- Front bearing between a fixed journal and a turning drum, in the track drive of a pool cleaner.
- Journal: glass-filled plastic, 12.6 mm diameter at its seat, 12.4 mm at its tip, 9.5 mm long from its tip to a shoulder of 14 mm diameter, with a flat 0.6 mm deep along one side.
- Drum hub: acetal, bore 15.85 mm at the front, behind a 0.5 mm lead-in, narrowing inward by 0.6° a side. Its front face stands 1.7 mm behind the journal's tip.
- A fixed retainer of 14.8 mm diameter or more sits against the journal's tip and must hold the drum on through this part.
- Load: 55 N at up to 60 rpm, both ways; about 100 N at standstill in a jam; light end thrust.
- Pool water with fine sand; no grease, ever.
- 150,000 a year, so it should cost next to nothing.

Glass fibres in the journal would wear an acetal hub, so the bush must stand still on the journal and let the hub run on its smooth outside. HDPE slides well on acetal in water and is cheap to mould in a plain two-half tool.

A flat in the bore matches the journal's flat and stops the bush from turning. The bore has 0.1 mm of play, so it slides on by hand.

The wall is 1.5 mm, for an outside of 15.6 mm that leaves the hub 0.25 mm of play. It tapers at the hub's 0.6°, so the play stays even along the bearing. Behind the flange and its play, the 0.5 mm lead-ins on hub and bush leave 9.5 - 1.5 - 0.2 - 2 x 0.5 = 6.8 mm of bearing length. Over that the pressure is 55/(15.6 x 6.8) = 0.52 MPa, and 0.94 MPa in a jam.

A flange at the tip, 20 mm across and 1.5 mm thick, reaches in front of the hub with 0.2 mm of play. The retainer holds the flange, and the flange holds the drum.

The model, in FreeCAD:

```python
"""Outer bush. Y runs inward along the journal, whose tip lies at y = 11."""

from math import radians, tan
import FreeCAD as App
import Part
from FreeCAD import Vector

DRAFT = 0.5
BEARING_DRAFT = 0.6
LEAD_IN = 0.5
JOURNAL_TIP = 11
JOURNAL_FLAT = 0.6
OUTER_JOURNAL_D = 12.6
BUSH_LONG = 9.5
BUSH_WALL = 1.5
BUSH_FLANGE = 1.5
BUSH_LIP = 2.2
BUSH_FIT = 0.1
OUTER_SEAT = JOURNAL_TIP + BUSH_LONG
OUTER_FLAT_END = OUTER_SEAT


def slope(angle):
    return tan(radians(angle))


def turned(profile):
    """A body of revolution about Y from (radius, y) corners."""
    points = [Vector(r, y, 0) for r, y in profile]
    section = Part.Face(Part.makePolygon(points + points[:1]))
    return section.revolve(Vector(0, 0, 0), Vector(0, 1, 0), 360)


def drawn(length, draft=DRAFT):
    """How far a drafted wall leans over a length."""
    return abs(length) * slope(draft)


def post(d, seat, tip, draft=DRAFT):
    """A drafted journal about Y, d across at its seat, with a lead-in at its tip."""
    r, way = d / 2 - drawn(tip - seat, draft), 1 if tip > seat else -1
    return turned([(0, seat), (d / 2, seat), (r, tip - way * LEAD_IN), (r - LEAD_IN, tip), (0, tip)])


def socket(d, floor, mouth, draft=DRAFT):
    """A drafted hole about Y, d across at its floor, with a lead-in at its mouth."""
    r, way = d / 2 + drawn(mouth - floor, draft), 1 if mouth > floor else -1
    return turned([(0, floor), (d / 2, floor), (r, mouth - way * LEAD_IN), (r + LEAD_IN, mouth), (0, mouth)])


def rod(d, start, end):
    return Part.makeCylinder(d / 2, end - start, Vector(0, start, 0), Vector(0, 1, 0))


def flat_cutter(d, end):
    """Cuts the flat on the side of a journal d across, from its end forward."""
    x = d / 2 - JOURNAL_FLAT
    corners = [(x - drawn(end), 0), (d, 0), (d, end), (x, end)]
    points = [Vector(px, py, -d) for px, py in corners]
    return Part.Face(Part.makePolygon(points + points[:1])).extrude(Vector(0, 0, 2 * d))


def flanged_bush(journal_d, seat, flange, flat_end):
    """A wearing sleeve that stands still on its journal, from the seat forward, so that the acetal hub never runs on glass fibres."""
    r, tip = journal_d / 2 + BUSH_WALL, seat - BUSH_LONG
    sleeve = post(2 * r, *((flange + BUSH_FLANGE, seat) if flange == tip else (flange, tip)), BEARING_DRAFT)
    bush = sleeve.fuse(rod(2 * (r + BUSH_LIP), flange, flange + BUSH_FLANGE)).removeSplitter()
    flat = flat_cutter(journal_d, flat_end).translated(Vector(BUSH_FIT, -LEAD_IN, 0))
    bore = socket(journal_d + BUSH_FIT - 2 * drawn(BUSH_LONG), tip, seat).cut(flat)
    return bush.cut(bore).removeSplitter()


def make_outer_bush():
    return flanged_bush(OUTER_JOURNAL_D, OUTER_SEAT, JOURNAL_TIP, OUTER_FLAT_END)


result = make_outer_bush()
Part.show(result)
```
